The coil of our control transformer is wound on a tube, which then slides over the core's centre leg and insulates the winding from it. That tube is your part. We need 3,000 a year, and other ratings have other stack depths.

The leg is 56 mm wide and 72 mm deep, with square corners. After the core is laced, a wedge 48 wide and 2 mm thick is driven along each 56 mm face, between leg and tube. Beside the leg the core window is 28 mm wide, and the winding takes 25.2 mm of that. Insulating boards over the coil's ends leave 92 mm of height.

The first winding is 2.24 mm enamelled copper wire, laid under tension. The finished coil is dipped in varnish and baked. In service it may reach an estimated 112 °C: 40 °C air plus a 72 K rise.

A moulded bobbin would need a mould for each stack depth. I wind and glue presspaper backed with polyester film on a plain rectangular mandrel instead, which is simple to make for another depth. Paper and glue must both be class E, good for 120 °C, as the coil may reach 112 °C. Plain pressboard, even varnished, is class A and good for only 105 °C. The boards already cover the coil's ends, so the tube needs no flanges.

The bore is 76 × 56.6 mm. That leaves 0.3 mm on each side of the 56 mm width, so the laminations slide in, and 2 mm at each end of the depth for the wedges, which then lock the tube to the leg.

The wall is 1.5 mm. In the window, 28 − 0.3 − 1.5 − 25.2 leaves 1 mm between the coil and the outer leg.

The outside corners have a 4 mm radius, to lead the wire round. The inside radius is then 2.5 mm and just clears the leg's square corner. With 5 mm outside, the inside would touch it.

The length is 91.4 mm, 0.6 mm less than the boards leave.

The model, in FreeCAD:

```python
"""Former."""

import FreeCAD as App
import Part
from FreeCAD import Vector

CORE_W = 168
CORE_H = 150
STACK = 72
LEG = CORE_W / 6
TONGUE, WINDOW_H = 2 * LEG, CORE_H - 2 * LEG
BOARD_T, WEDGE_T, END_PLAY = 1, 2, 0.6  # sheets are laced in until the wedges drive tight; drawn size on size
FORMER_T, FORMER_R, FORMER_PLAY = 1.5, 4, 0.3  # the bore is 0.6 over the tongue, as on an EI bobbin
COIL_H = WINDOW_H - 2 * BOARD_T - END_PLAY
FORMER_X, FORMER_Y = STACK / 2 + WEDGE_T + FORMER_T, TONGUE / 2 + FORMER_PLAY + FORMER_T


def rounded_block(x, y, r):
    """Block of half sizes x and y, centred on the origin, with its upright edges rounded."""
    block = Part.makeBox(2 * x, 2 * y, COIL_H, Vector(-x, -y, -COIL_H / 2))
    upright = [e for e in block.Edges if e.BoundBox.ZLength > COIL_H / 2]
    return block.makeFillet(r, upright)


outer = rounded_block(FORMER_X, FORMER_Y, FORMER_R)
bore = rounded_block(FORMER_X - FORMER_T, FORMER_Y - FORMER_T, FORMER_R - FORMER_T)

result = outer.cut(bore)
Part.show(result)
```
